Four lines cross the bed of a laser cutter from left to right: a 9 mm optical fiber, an 8 mm gas tube and two 6 mm water tubes. On their straight way lies a fume duct that gets warm. Lift them over it and keep them in order.

Datum: the rear face of a steel cross member, y positive forward, x from the middle, z from the floor. The member's face runs from z = 450 to 600. The duct spans x = ±120 with its top at z = 446. A cabinet wall stands at y = -100. The lines come in at x = ±830 with their centres at z = 436.

The fiber may not be bent tighter than 150 mm. All lines are laid from above after the bed has been painted, and must be replaceable. Together they weigh less than 2 kg. We build 300 machines a year.

An open channel lets the lines be laid in from above and taken out again. I fold it from 3 mm S235 sheet, 95 mm wide, 40 mm high and 1,200 mm long, with two bends.

The front flange is welded to the cross member, so no brackets are needed. The floor's underside is at z = 455, which keeps 9 mm of air above the duct. The rear flange stops 5 mm short of the cabinet wall. Inside, 89 mm of width has room for 29 mm of lines side by side, but in a plain channel nothing holds them there: a tube can slide across the free 60 mm and lie on the fiber. So the floor has four rows of four 6.5 mm holes, at x = ±190 and ±570, 19 mm apart and centred on the width. They take push-in cable ties from above, one to a line and only snug on the fiber.

Ties at the ends alone would leave 1,140 mm between them, and a tube laid 1 mm too long there bows about 21 mm sideways, onto its neighbour. With the inner rows that 1 mm is shared by three spans of 380 mm. Each bows about 7 mm, and the gap to the next line is at least 10 mm. The inner rows stand 70 mm outside the duct, so the feet of the ties don't reach down to it.

The trough ends 230 mm before the points where the lines come in. They rise about 26 mm over roughly 200 mm of that distance. An even S-bend there has a radius of about 390 mm, well above the fiber's 150.

The model, in FreeCAD:

```python
"""Hose trough. Its z = 0 is its own underside, 455 mm above the floor of the shop; x and y are those of the brief."""

import FreeCAD as App
import Part
from FreeCAD import Vector

HEAVY_SHEET = 3
TROUGH = (1200, 95, 40)
TIE_HOLE, TIE_GRID = 6.5, (380, 19, 4, 4)  # pitch along and across, then how many each way


def round_bottom_box(long, wide, high, corner, radius):
    """Box from its low corner, with its two long bottom edges rounded."""
    box = Part.makeBox(long, wide, high, corner)
    edges = [e for e in box.Edges
             if abs(e.Length - long) < 1e-6 and abs(e.CenterOfMass.z - corner.z) < 1e-6]
    return box.makeFillet(radius, edges)


def make_hose_trough():
    long, wide, high = TROUGH
    t = HEAVY_SHEET

    # folded sheet: the inner radius is t
    outside = round_bottom_box(long, wide, high, Vector(-long / 2, -wide, 0), 2 * t)
    inside = round_bottom_box(long + 2, wide - 2 * t, high, Vector(-long / 2 - 1, -wide + t, t), t)
    trough = outside.cut(inside)

    # push-in cable ties keep the lines apart; no row lies over the duct
    pitch_x, pitch_y, count_x, count_y = TIE_GRID
    holes = []
    for i in range(count_x):
        for j in range(count_y):
            x = (i - (count_x - 1) / 2) * pitch_x
            y = -wide / 2 + (j - (count_y - 1) / 2) * pitch_y
            holes.append(Part.makeCylinder(TIE_HOLE / 2, t + 2, Vector(x, y, -1)))
    return trough.cut(Part.makeCompound(holes))


result = make_hose_trough()
Part.show(result)
```
